- Job: the back of a hinged frame that carries a sprayer boom's outer wing. It also takes the stops when the wing opens.
- Datum: the hinge axis at mid-width; x along the open wing, z square to it towards the frame's far end, in mm.
- Two side plates stand 156 mm apart inside. They reach z = 305, and their outer edge is at x = 30.
- A hub 32 mm in diameter lies on the hinge axis.
- Two M20 bolt heads press on the face at x = 24, at z = 171 and 50 mm either side of the middle.
- On the other face, a shelf joins at z = 39 to 47, its upright stay, 8 mm thick, at mid-width from there to z = 205, and a sloping seat with its upper edge at z = 242.
- Load: about 6.5 kN from each bolt, from the stalled fold cylinder and the open wing's weight.
- 300 a year, outdoors.

The stops press 28 mm from the side plates, so bending there sets the thickness. If a strip 100 mm tall carries one bolt's load, 6,500 N × 28 mm / 600 mm³ gives 303 MPa in a 6 mm plate. S355 takes that.

The web is a plain rectangle, 156 × 268 mm, laser cut and welded between the sides. It fills the 6 mm between the stop face and the sides' outer edge. It starts at z = 32, 24 mm clear of the hub, and ends at z = 300, 5 mm short of the sides. That height backs the shelf, its stay and the seat. The corners have a 2 mm radius.

The model, in CadQuery:

```python
"""Frame web.

Here x runs across the frame and y through the plate, from its middle, which lies at x = 27 in the brief; z is the brief's.
"""

import cadquery as cq

THIN = 6
FRAME_W = 156


def rounded(x0, z0, x1, z1, t, r=5):
    """A flat piece in the x-z plane with rounded corners."""
    return (
        cq.Workplane("XZ")
        .center((x0 + x1) / 2, (z0 + z1) / 2)
        .rect(x1 - x0, z1 - z0)
        .extrude(t / 2, both=True)
        .edges("|Y")
        .fillet(r)
    )


def make_frame_web():
    return rounded(-FRAME_W / 2, 32, FRAME_W / 2, 300, THIN, 2)


result = make_frame_web()
```
